Support for the touch screen, two loudspeakers and an upward camera in a robot's head. Heights in mm above the roof plate; x, y from the robot's axis, front -y.

- Roof plate: M4 nuts at (±35, -98). Back wall: front face at y 150, 4.5 holes at x ±35, height 19, screws from behind.
- Screen: 0.44 kg, case 235 × 143 × 7, touched over 199 × 112, M4 threads on a 75 square. A controller hangs 10 below its back at x 54 to 80. The middle of its back is at y -7.4, height 38.9; it slopes down to the front by 7°.
- Loudspeakers: 40 square, frames resting at height 47, centres (±136, 108), cones 36 across below, two M3 screws each, 16.5 off centre both ways on a diagonal.
- Camera: resting at height 47, M3 at (±14, 123).
- A computer, 110 × 100 × 20, stands beneath, centred at y 45.
- Fingers press the screen with 20 N. The seal above it, round an opening of 220 × 128, is squeezed by 1.8 and must stay tight.
- 2,000 a year.

All these seats can lie on one bent strip, so I make the stand from a single piece of 3.04 mm aluminium, light because it sits at the robot's top.

The strip is 96 mm wide, enough for the 75 mm screw square. From a foot on the roof it rises at y -80, slopes up at 7° under the screen, runs level at height 47 and turns down against the back wall. The computer fits underneath.

Taken as a plain beam over the 230 mm between leg and wall, a strip of 1.9 mm sheet would give about 1.3 mm under 20 N at mid-span, less than the seal's 1.8 mm squeeze. That holds only on the middle line. The same press 100 mm to the side would also twist that strip by 0.02 rad, which adds 2.2 mm at the seal; 3.5 mm in all would open the seal by 1.7 mm. The screen's case, left out of this sum, stiffens the strip, but not surely enough.

So the sheet is 3.04 mm: 1.6 times as thick and 4.1 times as stiff, which brings the 3.5 mm down to 0.9 mm. The seal keeps the other 0.9 mm of its squeeze and stays tight. This costs 0.12 kg.

The screws that go into nuts are 2 mm longer than thin sheet would need: M4 × 8 at the foot and the back wall, M3 × 8 at loudspeakers and camera. The screen's are M4 × 6, which reach 3 mm into its threads.

At y 108 the level part widens to 320 mm and carries the loudspeakers in 37 mm holes. Loudspeakers, camera and back wall get clinch nuts, since the sheet is too thin to tap. Foot and screen have 4.5 mm clearance holes.

The model, in CadQuery:

```python
"""Screen stand. Carries the screen on its slope, and speakers and ceiling camera on its level part.

Heights count from the floor here; the top of the roof plate is at ROOF_Z.
"""

import math
import cadquery as cq

UP = (0, 0, 1)
RIGHT = (1, 0, 0)
SIDES = (1, -1)  # right, left
WALL = 3
MEDIUM = 3.04
BEND_RADIUS = MEDIUM  # inside
CLEAR = {3: 3.4, 4: 4.5, 6: 6.6, 2.9: 3.8, 4.2: 5.2}  # clearance holes by thread
CLINCH = {3: (4.2, 6.3, 1.5), 4: (5.4, 7.9, 2)}  # self-clinching nuts by thread: hole, body, height
SCREEN_AT = (0, -9, 954)
SCREEN_TILT = 7
SCREEN_CASE = (235, 143, 7)
SKY_Y = 129
SPEAKER_AT = (136, 108)
GASKET_GAP = 3.2
BACK_Y = 150
ROOF_Z = 902
BRIDGE_Z = 949
SCREEN_PLANE = cq.Plane(SCREEN_AT, RIGHT, UP).rotated((SCREEN_TILT, 0, 0))
SCREEN_BACK = WALL + GASKET_GAP + SCREEN_CASE[2]


def pair(x, y):
    return [(x, y), (-x, y)]


def four(x, y):
    return [(i * x, k * y) for i in SIDES for k in SIDES]


SCREEN_SCREWS = four(37.5, 37.5)  # VESA 75
STAND_FOOT_SCREWS = pair(35, -98)
STAND_BACK_SCREWS = pair(35, 921)
SKY_CAMERA_Y = SKY_Y - 6
SKY_CAMERA_SCREWS = pair(14, SKY_CAMERA_Y)
SPEAKER_SCREWS = [(side * SPEAKER_AT[0] + k * 16.5, SPEAKER_AT[1] + k * 16.5) for side in SIDES for k in SIDES]


def drill(plane, points, d, reach=12):
    """Cutters for holes, `reach` to each side of the plane."""
    return plane.workplane(offset=-reach).pushPoints(points).circle(d / 2).extrude(2 * reach)


MID = MEDIUM / 2  # the middle of the stand's sheet lies this far under its face; thin sheet would twist and open the screen's seal


def bent(corners, width, thickness):
    """A bent strip, centred on x = 0; `corners` (y, z) follow the middle of the sheet."""
    points = [cq.Vector(*c) for c in corners]
    ways = [(b - a).normalized() for a, b in zip(points, points[1:])]
    left, right, inside, outside = [], [], [], []
    for p, a, b in zip(points, ways[:1] + ways, ways + ways[-1:]):
        across = cq.Vector(-a.y - b.y, a.x + b.x, 0) * (thickness / 2 / (1 + a.dot(b)))
        turn = math.copysign(1, a.cross(b).z)
        left.append(p + across)
        right.append(p - across)
        inside.append(p + across * turn)
        outside.append(p - across * turn)

    def along(bends):
        places = [cq.Vector(0, p.x, p.y) for p in bends[1:-1]]
        return lambda e: any((e.Center() - p).Length < 0.01 for p in places)

    return (
        cq.Workplane("YZ", origin=(-width / 2, 0, 0))
        .polyline(left + right[::-1])
        .close()
        .extrude(width)
        .edges("|X")
        .filter(along(inside))
        .fillet(BEND_RADIUS)
        .edges("|X")
        .filter(along(outside))
        .fillet(BEND_RADIUS + thickness)
    )


slope = math.tan(math.radians(SCREEN_TILT))
on = SCREEN_PLANE.toWorldCoords((0, 0, -SCREEN_BACK - MID))
leg, level = -80, BRIDGE_Z - MID
strip = bent(
    [
        (-107, ROOF_Z + MID),
        (leg, ROOF_Z + MID),
        (leg, on.z + (leg - on.y) * slope),
        (on.y + (level - on.z) / slope, level),
        (BACK_Y - MID, level),
        (BACK_Y - MID, 912),
    ],
    96,
    MEDIUM,
)
speaker_plate = (
    cq.Workplane("XY", origin=(0, SPEAKER_AT[1], BRIDGE_Z - MEDIUM))
    .rect(2 * SPEAKER_AT[0] + 48, 48)
    .extrude(MEDIUM)
    .edges("|Z")
    .fillet(6)
)

foot = cq.Workplane("XY", origin=(0, 0, ROOF_Z + MEDIUM))
back = cq.Workplane("XZ", origin=(0, BACK_Y, 0))
screen = cq.Workplane(SCREEN_PLANE).workplane(offset=-SCREEN_BACK - MEDIUM)
bridge = cq.Workplane("XY", origin=(0, 0, BRIDGE_Z))

# Holes for clinch nuts where the sheet is too thin to tap.
stand = (
    strip.union(speaker_plate)
    .cut(drill(foot, STAND_FOOT_SCREWS, CLEAR[4]))
    .cut(drill(back, STAND_BACK_SCREWS, CLINCH[4][0]))
    .cut(drill(screen, SCREEN_SCREWS, CLEAR[4]))
    .cut(drill(bridge, pair(*SPEAKER_AT), 37))
    .cut(drill(bridge, SPEAKER_SCREWS + SKY_CAMERA_SCREWS, CLINCH[3][0]))
)

result = stand
```
